Body of an outdoor charger's Type 2 socket: it insulates the contacts and carries the plug. Datum: well centre at the rim, flat up; d is depth inward; mm.

- Plug, IEC 62196-2: well 51.8, flat 18.9 up, 35.5 deep; tubes 13.8 and 9.3, ending at d 8.
- Contacts: 6 mm pins at (0, 0), (±16, 0), (±8, −13.9); 3 mm pins at (±8, 11.2). Springing fingers 7.6 and 4.2 across; collars 10 and 5.9, fronts at d 33; O-ring cords 1.5 and 1 on 8 and 4.6 grooves.
- Retainer: face d 39.6, 3.5 screws (±25, ±21), 9 deep.
- Lid: underside d 19.5, 2.9 screws at the same places; 3 mm foam, pressed to 2.
- Lock: 4 mm pin from the left, y 11.5, d 28; cord 1.5; actuator face x −30.
- Thermistors: 3 across, (±16, −9.2).

Load 150 N, 93 outside the rim, straight down with the socket turned 12° anticlockwise. 400 V, 32 A, −30 to +50 °C. 40,000 a year.

Well and tubes follow the standard; what I choose is how the body seals and holds. It is moulded in flame-retardant, glass-filled polyamide, stiff around screws and warm contacts.

The plug's load acts 93 + 39.6 = 132.6 mm in front of the retainer. Over screws 42 mm apart that is 150 × 132.6 / 42 = 474 N, about 237 N on average for each upper screw, and somewhat more for the one that the tilt sets higher. Over 9 mm of 3.5 mm thread, 237 N is 237 / (π × 3.5 × 9) = 2.4 MPa. Ribs tie the screw bosses to the well.

The bosses are blind from both ends, so no screw hole leads water inside. On the front they stand 2 mm above the flange and stop the lid there, which limits the foam's squeeze to a third.

The large contact bores are 10.4 mm. A 1.5 mm cord on an 8 mm groove then has 1.2 mm and is squeezed by 20%. An 18° lead-in with rounded edges keeps the bore from shaving it.

A groove along the bottom of the well falls toward the rim and drains it.

The part in build123d (millimetres):

```python
"""Socket body. The rim lies at z = 116 and z points out of the well, so d = 116 - z."""

from math import atan2, degrees, radians, tan
from build123d import *

T = 2.5
RIB = 1.6
DRAFT, RIB_DRAFT = 1, 0.5
CORNER_R, ROOT_R = T / 2, 0.8  # inside corners between walls, and at the roots of ribs and bosses
PILOT = 2.8
PILOT_DEPTH = 12
TOWER_D = 8
SMALL_PILOT = 2.3
SMALL_DEPTH = 8.6
BOSS_D = 6.2
GROOVE_W, GASKET_H, SQUEEZE = 4, 3, 1  # closed-cell EPDM foam
GLAND_DEPTH, GLAND_W = 0.8, 1.3  # an O-ring's groove, in cords
GLAND_LEAD, GLAND_ANGLE, GLAND_R = 1.5, 18, 0.3  # the lead-in of a bore that squeezes an O-ring, ISO 3601-2
LID_Z = 99
RIM_Z, WELL_D, WELL_FLAT, WELL_DEPTH, TUBE_SETBACK = 116, 51.8, 18.9, 35.5, 8
MOUTH_LEAD, TUBE_LEAD = 1, 0.6
POWER = {"L1": (16, 0), "L2": (8, -13.9), "L3": (-8, -13.9), "N": (-16, 0), "PE": (0, 0)}
PILOTS = {"CP": (8, 11.2), "PP": (-8, 11.2)}
POWER_SLEEVE = dict(tube=13.8, pin=6, length=25, grip=5.9, land=2.5, bore=6.2, fingers=7.6, room=8.7, outside=8, collar=10, barrel=5.6, wire=3.6,
                    slit=0.6, slit_l=18, ring=8, cord=1.5, clip=0.2)
PILOT_SLEEVE = dict(tube=9.3, pin=3, length=17, grip=2.9, land=1.5, bore=3.2, fingers=4.2, room=5.1, outside=4.6, collar=5.9, barrel=3, wire=1.4,
                    slit=0.4, slit_l=11, ring=4.5, cord=1, clip=0.15)
EARTH_SLEEVE = POWER_SLEEVE | {"length": 28}  # earth makes first, the pilots last
CONTACTS = [*((p, EARTH_SLEEVE if net == "PE" else POWER_SLEEVE) for net, p in POWER.items()), *((p, PILOT_SLEEVE) for p in PILOTS.values())]
COLLAR_L = 5
PROBES = [(16, -9.2), (-16, -9.2)]
PROBE_D = 3
PROBE_TIP = 79.2
SOCKET_BACK = RIM_Z - WELL_DEPTH - T
COLLAR_SEAT, RETAINER_Z = SOCKET_BACK + COLLAR_L + 0.2, SOCKET_BACK - 1.6  # the sleeves float
FLANGE, FLANGE_R = [(-31.5, -31.5), (31.5, -31.5), (31.5, 27.5), (-31.5, 27.5)], 6.5  # the socket gasket's centre line
SOCKET_FLANGE = LID_Z - T - GASKET_H + SQUEEZE
SOCKET_SCREWS = [(x, y) for x in (-25, 25) for y in (-21, 21)]  # the retainer is screwed on from behind, the lid from the front
LOCK_TIP = -19
LOCK_Y = 11.5
LOCK_Z = 88
LOCK_PIN = 4
LOCK_FACE = 30
LOCK_CORD = 1.5
LOCK_GLAND = LOCK_PIN + 2 * GLAND_DEPTH * LOCK_CORD
LOCK_AXIS = Pos(0, LOCK_Y, LOCK_Z) * Rot(0, -90, 0)
FLIP = Rot(180, 0, 0)


def disc(d):
    return Face(Wire.make_circle(d / 2))


def outline(points, r=0):
    face = Face(Wire.make_polygon(points))
    return face.fillet_2d(r, face.vertices()) if r else face


def rect(w, h, r=0, x=0, y=0):
    return outline([(x + i * w / 2, y + j * h / 2) for i, j in ((-1, -1), (1, -1), (1, 1), (-1, 1))], r)


def grown(face, by):
    return Face(face.outer_wire().offset_2d(by))


def dee(by=0, d=WELL_D, flat=WELL_FLAT):
    """The Type 2 outline, flat up."""
    return (disc(d + 2 * by) - rect(2 * d, d, y=flat + by + d / 2)).face()


def prism(face, z0, z1, angle=DRAFT):
    """A drafted extrusion: true to size at z0, narrower toward z1."""
    base = Plane((0, 0, z0), z_dir=(0, 0, z1 - z0))
    solid = Solid.extrude(Pos(0, 0, z0) * face, (0, 0, z1 - z0))
    return solid.draft([f for f in solid.faces() if abs(f.normal_at().Z) < 0.5], base, angle) if angle else solid


def pad(face, z0, z1, angle=DRAFT):
    add(prism(face, z0, z1, angle))


def pocket(face, z0, z1, angle=DRAFT):
    add(prism(face, z0, z1, angle), mode=Mode.SUBTRACT)


def blend(solid, r=CORNER_R):
    """Adds a wall or boss that is sunk into the piece, and rounds the inside corners where they meet."""
    add(solid)
    fillet(edges(Select.NEW), r)


def hollow(solid, floor, r=CORNER_R):
    """Cuts a room that is rounded where its walls meet its floor."""
    add(solid.fillet(r, solid.edges().filter_by_position(Axis.Z, floor - 0.1, floor + 0.1)), mode=Mode.SUBTRACT)


def gland(d, depth):
    """The bore for an O-ring, from its mouth on z = 0; both edges of the lead-in are rounded."""
    mouth = d / 2 + GLAND_LEAD * tan(radians(GLAND_ANGLE))
    end = d / 2 - (depth - GLAND_LEAD) * tan(radians(RIB_DRAFT))
    section = outline([(0, -1), (mouth + GLAND_R, -1), (mouth + GLAND_R, 0), (mouth, 0), (d / 2, GLAND_LEAD), (end, depth), (0, depth)])
    section = section.fillet_2d(GLAND_R, [section.vertices().sort_by_distance(p)[0] for p in ((mouth, 0), (d / 2, GLAND_LEAD))])
    return Solid.revolve(Plane.XZ * section, 360, Axis.Z)


def rod(d, start, way, length=60):
    """A cross hole, or the side core that forms it."""
    return Solid.make_cylinder(d / 2, length, Plane(start, z_dir=way))


def boss(top, root):
    """A boss for a 2.9 screw."""
    pad(disc(BOSS_D), top, root, -RIB_DRAFT)
    pocket(disc(SMALL_PILOT), top, top + (SMALL_DEPTH if root > top else -SMALL_DEPTH), RIB_DRAFT)


SOCKET_LINE = outline(FLANGE, FLANGE_R)
LOCK_HOLE = rod(LOCK_PIN + 0.4, (LOCK_TIP - 2, LOCK_Y, LOCK_Z), (-1, 0, 0))

floor, tips, waist = RIM_Z - WELL_DEPTH, RIM_Z - TUBE_SETBACK, SOCKET_FLANGE - T
with BuildPart() as socket:
    pad(grown(SOCKET_LINE, GROOVE_W / 2 + 0.2), waist, SOCKET_FLANGE)
    blend(prism(dee(T), SOCKET_FLANGE - 0.5, RIM_Z, RIB_DRAFT), ROOT_R)
    blend(prism(dee(T), waist + 0.5, SOCKET_BACK, RIB_DRAFT))
    for x, y in SOCKET_SCREWS:  # blind from both ends; the front end limits the gasket's squeeze
        with Locations(Pos(x, y) * Rot(0, 0, degrees(atan2(y, x)))):
            pad(rect(4, T, x=-4.5), SOCKET_BACK, waist, -RIB_DRAFT)
            pad(disc(TOWER_D - 1), RETAINER_Z, waist, -RIB_DRAFT)
            pocket(disc(PILOT), RETAINER_Z, RETAINER_Z + PILOT_DEPTH - 2, RIB_DRAFT)
            boss(LID_Z - T, SOCKET_FLANGE)
    with Locations(*PROBES):
        pad(disc(PROBE_D + 2 * RIB), SOCKET_BACK, RETAINER_Z)
        pocket(disc(PROBE_D + 0.1), PROBE_TIP, RETAINER_Z, -RIB_DRAFT)
    with Locations(LOCK_AXIS):  # holds the O-ring on the lock's pin
        pad(disc(LOCK_PIN + 2 * T), LOCK_FACE, -LOCK_TIP + 2, -DRAFT)
        add(Pos(0, 0, LOCK_FACE) * FLIP * gland(LOCK_GLAND, GLAND_LEAD + GLAND_W * LOCK_CORD), mode=Mode.SUBTRACT)
    hollow(prism(dee(0.15), RIM_Z, floor, RIB_DRAFT), floor)
    pocket(dee(0.15 + MOUTH_LEAD), RIM_Z, RIM_Z - 2 * MOUTH_LEAD, 30)
    pocket(rect(5, 4, y=-WELL_D / 2 + 0.8), RIM_Z, floor, 1.5)  # drain, falling toward the rim
    for place, sleeve in CONTACTS:
        tube = prism(disc(sleeve["tube"] + 0.2), floor - 0.5, tips, RIB_DRAFT)
        with Locations(place):
            blend(tube.chamfer(TUBE_LEAD, None, tube.edges().group_by(Axis.Z)[-1]), ROOT_R)
            pad(disc(sleeve["tube"] + 0.2), SOCKET_BACK, RETAINER_Z)
            add(Pos(0, 0, RETAINER_Z) * gland(sleeve["outside"] + 2 * GLAND_DEPTH * sleeve["cord"], COLLAR_SEAT - RETAINER_Z), mode=Mode.SUBTRACT)
            pocket(disc(sleeve["room"]), COLLAR_SEAT, tips - 1.5, RIB_DRAFT)
            pocket(disc(sleeve["pin"] + 1), tips, tips - 1.5, 5)
    add(LOCK_HOLE, mode=Mode.SUBTRACT)

result = socket.part
```
